Please design the pinion that carries a servo motor's torque deep into a robot's reducer. All distances run from the motor's mounting face.

The motor shaft is 19 in diameter and ends at 36, with a shoulder at 4, a 6 mm key 22 long, and an M6 thread in its end. The pinion drives three gears of 54 teeth, module 1.25, whose centres lie 45 from the axis. Their teeth, 10 wide, stand from 111.5 to 121.5. On the way in, the free passage is 42 across up to 22, 48 up to 54, and 29.5 from there on. Past 124 there is a grease pocket 40 wide and 10 deep. A lip seal for a 35 mm shaft runs on this part between 9 and 16, with grease on the far side.

Peak torque is 21 N m, with frequent reversals, at up to 4000 rpm. It must come off the shaft again. We make 120 a year.

A centre distance of 45 mm with 54 teeth of module 1.25 leaves 18 teeth for the pinion, 25 mm over the tips, so it passes the 29.5 mm way. Each of the three gears takes 21 N m / 11.25 mm / 3 = 620 N. On a 10 mm face that bends a tooth at about 160 MPa, and it reverses. That calls for 16MnCr5, turned, hobbed, case-hardened and ground.

The teeth run from 111 to 123 mm, a little past the gears at both ends. Behind them the shank is 19 mm, just under the root, so the hob runs out freely. At peak torque it sees 16 MPa.

The hub is 35 mm across from 4 to 45 mm, which makes it the seal's track as well. It seats on the shaft's shoulder and takes the key. A relief at the bottom of the bore gives the keyway tool somewhere to end. A long M6 screw through a 6.6 mm bore pulls it on from the toothed end, so it can be undone there. Its head stands in the grease, which could creep along the bore and the keyway into the motor, behind the lip seal. So a bonded washer, 11 mm across and 1 mm thick, goes under the head. The head then ends at 130 mm, inside the grease pocket.

The model, in CadQuery:

```python
"""Input pinion. z = 0 is the motor's mounting face, and the pinion reaches from there toward -z."""

import math
import cadquery as cq

CLEAR = {3: 3.4, 4: 4.5, 5: 5.5, 6: 6.6, 8: 9, 10: 11, 12: 13.5}  # ISO 273, medium
LEAD = 0.5  # lead-in of bores and spigots
INPUT_SEAL_BORE = 35
MAIN_KEY_WIDTH, MAIN_KEY_SUNK = 6, 3.5  # DIN 6885 A, square
MAIN_MOTOR_SHAFT = 19
LARGE_SIZE = 1
CYCLOID_LONG = 90
MODULE = 1.25
PINION_TEETH = 18
BACKLASH = 0.06
JOINT_WALL = 22
ADAPTER = 12


def polar(radius, angle):
    return radius * math.cos(math.radians(angle)), radius * math.sin(math.radians(angle))


def keyway_top(bore, width, sunk):
    """How far a hub's keyway reaches from the axis."""
    return bore / 2 - sunk + width + 0.3


def gear_outline(plane, module, teeth, over=0):
    """Draws the outline of an involute spur gear, 20 degrees, with a tooth on +x; the flanks run on by over."""
    pitch = module * teeth / 2
    base, root, tip = pitch * math.cos(math.radians(20)), pitch - 1.25 * module, pitch + module + over

    def involute(r):
        angle = math.acos(min(base / r, 1))
        return math.tan(angle) - angle

    def half(r):
        return math.degrees((math.pi * module / 2 - BACKLASH) / (2 * pitch) + involute(pitch) - involute(r))

    radii = [max(base, root) + (tip - max(base, root)) * k / 3 for k in range(4)]
    plane = plane.moveTo(*polar(root, -half(root)))
    for k in range(teeth):
        middle = 360 * k / teeth
        rising = [polar(r, middle - half(r)) for r in radii]
        falling = [polar(r, middle + half(r)) for r in reversed(radii)]
        if root < base:
            plane = plane.lineTo(*rising[0])
        plane = (
            plane.spline(rising[1:], includeCurrent=True)
            .threePointArc(polar(tip, middle), falling[0])
            .spline(falling[1:], includeCurrent=True)
        )
        if root < base:
            plane = plane.lineTo(*polar(root, middle + half(root)))
        plane = plane.threePointArc(
            polar(root, middle + 180 / teeth), polar(root, middle + 360 / teeth - half(root))
        )
    return plane.close()


PINION_HUB = -45
PINION_MOUTH = -4
PINION_KEYWAY = -32
PINION_FLOOR = -38


def pinion_teeth(size):
    """Where the pinion's teeth begin and end."""
    low = -ADAPTER - JOINT_WALL - CYCLOID_LONG * size + 1
    return low, low + 2 + 10 * size


low, high = pinion_teeth(LARGE_SIZE)
module = MODULE * LARGE_SIZE
tip = module * (PINION_TEETH + 2) / 2
shank = math.floor(module * (PINION_TEETH - 2.5)) / 2
hub = INPUT_SEAL_BORE / 2
screw = CLEAR[6] / 2
relief = 26 / 2
bore = MAIN_MOTOR_SHAFT / 2

# The turned blank, with a lead-in at each outer corner
pinion = (
    cq.Workplane("XZ")
    .polyline([
        (tip - LEAD, low), (tip, low + LEAD),
        (tip, high - LEAD), (tip - LEAD, high),
        (shank, high), (shank, PINION_HUB),
        (hub - LEAD, PINION_HUB), (hub, PINION_HUB + LEAD),
        (hub, PINION_MOUTH - LEAD), (hub - LEAD, PINION_MOUTH),
        (bore + LEAD, PINION_MOUTH), (bore, PINION_MOUTH - LEAD),
        (bore, PINION_KEYWAY + LEAD), (bore + LEAD, PINION_KEYWAY),
        (relief, PINION_KEYWAY), (relief, PINION_FLOOR),
        (screw + LEAD, PINION_FLOOR), (screw, PINION_FLOOR - LEAD),
        (screw, low + LEAD), (screw + LEAD, low),
    ])
    .close()
    .revolve(360, (0, 0, 0), (0, 1, 0))
)

# The gaps between the teeth
gaps = gear_outline(
    cq.Workplane("XY", origin=(0, 0, low)).circle(20), module, PINION_TEETH, over=0.2
).extrude(high - low)
pinion = pinion.cut(gaps)

# The hub's keyway, toward +x
keyway = cq.Workplane("XY", origin=(0, 0, PINION_KEYWAY - 1)).box(
    keyway_top(MAIN_MOTOR_SHAFT, MAIN_KEY_WIDTH, MAIN_KEY_SUNK),
    MAIN_KEY_WIDTH,
    PINION_MOUTH - PINION_KEYWAY + 1,
    centered=(False, True, False),
)
pinion = pinion.cut(keyway)

result = pinion
```
